In a robot's wrist, this short shaft links a mitre gear with a spur gear and carries up to 35 N m at 1,900 rpm, in oil. Distances count from the point where the mitre gears' axes cross: the mitre gear, bore 16.98 mm (17 P6), lies from 18 to 34 mm; a 17 × 40 × 12 mm ball bearing follows to a housing shoulder at 46 mm; a 17 × 35 × 10 mm one starts at a shoulder at 77.8 mm; and the spur gear, bore 16.98 mm, lies from 88 to 106 mm. One of its two places has a lip seal in a 32 mm bore between 53 and 60 mm; nothing may come within 12 mm of the crossing point, and 3,000 shafts are needed a year.

Both places get the same shaft, turned from 42CrMo4. Where there is no seal, the track simply goes unused.

A 22 mm collar from 46 to 78 mm does two jobs. It is the seal's track, induction hardened and plunge ground; its end toward the mitre gear tapers to 20 mm. It also sets the bearings apart: it is 0.2 mm longer than the distance between the housing's shoulders, so the inner rings seat on steel and the bearings aren't squeezed.

The seats on either side are ground to 17.01 mm. Each gear has a 5 mm key. Torsion in the plain 17 mm is 16 × 35,000 / (π × 17³) = 36 MPa.

A circlip groove holds the mitre gear, beyond the section that carries torque. The other end stops at 105.5 mm, half a millimetre inside the spur gear, so a washer on its M6 thread clamps gear and bearing against the collar.

The part in CadQuery (millimetres):

```python
"""Cross shaft."""

import cadquery as cq

LEAD = 0.5
BEARING_FIT = 0.01
TIGHT = 0.02
PITCH = {3: 0.5, 4: 0.7, 5: 0.8, 6: 1, 8: 1.25, 10: 1.5, 12: 1.75, 16: 2, 20: 2.5, 24: 3}
KEY_5 = (5, 5, 14, 3)  # width, height, length, sunk
CROSS_SEAL = (22, 32, 7)
TRANSFER_TEETH = (90, 106)  # start, end
SMALL_MITRE = (18, 9, 17 - TIGHT, 30, 18, 34)
MITRE_KEY, TRANSFER_KEY = 26, 96.5
MITRE_BEARING = (17, 40, 12)
CROSS_COLLAR = (SMALL_MITRE[5] + MITRE_BEARING[2], 78)
CROSS_END = TRANSFER_TEETH[1] - 0.5
CROSS_START = 15.3

seat = (17 + BEARING_FIT) / 2
groove = 16.2 / 2
collar = CROSS_SEAL[0] / 2

# The corners (radius, z) of the turned piece, with its edges chamfered and the collar tapered
profile = [
    (0, CROSS_START),
    (seat - LEAD, CROSS_START),
    (seat, CROSS_START + LEAD),
    (seat, 16.9),
    (groove, 16.9),
    (groove, 18),
    (seat, 18),
    (seat, CROSS_COLLAR[0]),
    (20 / 2, CROSS_COLLAR[0]),
    (collar, CROSS_COLLAR[0] + 3),
    (collar, CROSS_COLLAR[1] - LEAD),
    (collar - LEAD, CROSS_COLLAR[1]),
    (seat, CROSS_COLLAR[1]),
    (seat, CROSS_END - LEAD),
    (seat - LEAD, CROSS_END),
    (0, CROSS_END),
]
shaft = cq.Workplane("XZ").polyline(profile).close().revolve(360, (0, 0), (0, 1))

# Keyseats
width, height, length, sunk = KEY_5
keyseats = (
    cq.Workplane("YZ", origin=(17 / 2 - sunk, 0, 0))
    .pushPoints([(0, MITRE_KEY), (0, TRANSFER_KEY)])
    .slot2D(length, width, 90)
    .extrude(height)
)

# Tapped hole in the end: the thread, then the tapping drill two pitches deeper
d, depth = 6, 15
result = (
    shaft.cut(keyseats)
    .faces(">Z")
    .workplane(origin=(0, 0, CROSS_END))
    .cboreHole(d - PITCH[d], d, depth, depth + 2 * PITCH[d])
)
```
